A spindle that turns a wafer holder at up to 200 rpm runs in two 6004 ball bearings. Something has to keep their inner rings apart while a nut clamps the stack.

- Shaft: 20 mm.
- Inner rings: 27 mm outside diameter. The outer rings begin at 27.1 mm and stand still.
- The bearings' outer rings seat against shoulders 16 mm apart in a plastic housing with a 36 mm bore between them.
- The nut, M20 × 1, clamps with up to 3 kN.
- The room is sealed, but traces of acid mist may get in over the years.
- Needed: two in each machine, 24 a year.

The inner rings must sit exactly as far apart as the shoulders that hold the outer ones, so the length is 16 mm, faced at both ends. If it were shorter, tightening the nut would load the balls against each other.

The outside is 25 mm. That bears on the inner rings and stays 1 mm inside their edge, clear of the standing outer rings. The bore of 20.1 mm slides over the shaft.

The ring area is 174 mm², so 3 kN presses with 17 MPa, which is little for steel. The choice of 316L is for the acid mist; it is passivated after turning.

At 24 a year the piece is bored from bar on a lathe.

CAD program (build123d, mm):

```python
"""Bearing spacer."""

from build123d import *

SPACER_L = 16
BEARING_BORE = 20
SHAFT_SEAL_BORE = 25
CUT = Mode.SUBTRACT
d = SHAFT_SEAL_BORE
inside = BEARING_BORE + 0.1
length = SPACER_L

with BuildPart() as piece:
    with BuildSketch():
        Circle(d / 2)
        Circle(inside / 2, mode=CUT)
    extrude(amount=length)

result = piece.part
```
